We want a cover for the outer face of a sweeper's hub-motor wheel, with no screws in view. It turns with the wheel and gets knocked against racking.

Measure from the tyre's outer face. The motor's rim stands 5.3 mm proud of it. The rim's radius is 62.1 mm for the first 1.5 mm, swells to 62.55 at 2.6, and chamfers back to 61.8 at its flat outer face. The tyre's radius is 70 mm, and the cap must never touch the floor, even with a worn tyre. It may stand out by 16 mm at most. The workshop must be able to change a scuffed cap with the wheel in place. Make 800 a year.

The rim already has a swelling to snap over, so the cap needs an accurate bead inside its edge and no other fixing. Injection-moulded ABS gives that bead and takes knocks. The mould is a simple round one, and the bead is shallow enough to be stripped off the core.

The bead's radius is 62.2 mm against the rim's 62.55, so the edge stretches by 0.35 / 62.2 = 0.6 % as it goes on. An inner step then stops it at the edge of the rim's outer face.

The cap is 130 mm across, 5 mm inside the tyre all round. It stands 13 mm out, with a slightly domed face and a wall of about 2.3 mm. Its edge stops 0.3 mm short of the tyre. Behind the middle there are 5.4 mm of air, so a hard knock bottoms on the motor.

The model, in OpenSCAD:

```openscad
// Wheel cap. It snaps over the rim of the hub motor; z runs outward from the tyre's inner face.

$fn = 240;

TYRE_W = 42;
CAP_R = 65;
CAP_H = 13;
ARC_STEPS = 16;

low = TYRE_W + 0.3;
top = TYRE_W + CAP_H;

function unit(v) = v / norm(v);

// Points of the arc with radius r at corner p, between its neighbours before and after.
function corner_arc(before, p, after, r) =
    let (
        back = unit(before - p),
        on = unit(after - p),
        half = acos(back * on) / 2,
        centre = p + unit(back + on) * r / sin(half),
        start = p + back * r / tan(half) - centre,
        from = atan2(start.y, start.x),
        sweep = sign(cross(-back, on)) * (180 - 2 * half)
    )
    [for (i = [0 : ARC_STEPS])
        let (a = from + sweep * i / ARC_STEPS)
        centre + r * [cos(a), sin(a)]];

// An outline from corners [x, y] or [x, y, radius].
function rounded(corners) =
    let (
        n = len(corners),
        spots = [for (c = corners) [c.x, c.y]]
    )
    [for (k = [0 : n - 1])
        each len(corners[k]) > 2
            ? corner_arc(spots[(k + n - 1) % n], spots[k], spots[(k + 1) % n], corners[k][2])
            : [spots[k]]];

rotate_extrude()
    polygon(rounded([
        [0, top],
        [CAP_R - 11, top - 0.8, 6],
        [CAP_R - 0.2, low + 6.6, 2],
        [CAP_R, low],
        [CAP_R - 2.2, low],
        [CAP_R - 2.8, low + 1.2],
        [CAP_R - 2.4, low + 2.2, 1],
        [CAP_R - 2.4, low + 5, 0.6],
        [CAP_R - 3.4, low + 5],
        [CAP_R - 11.6, top - 3.1, 4],
        [0, top - 2.3]
    ]));
```
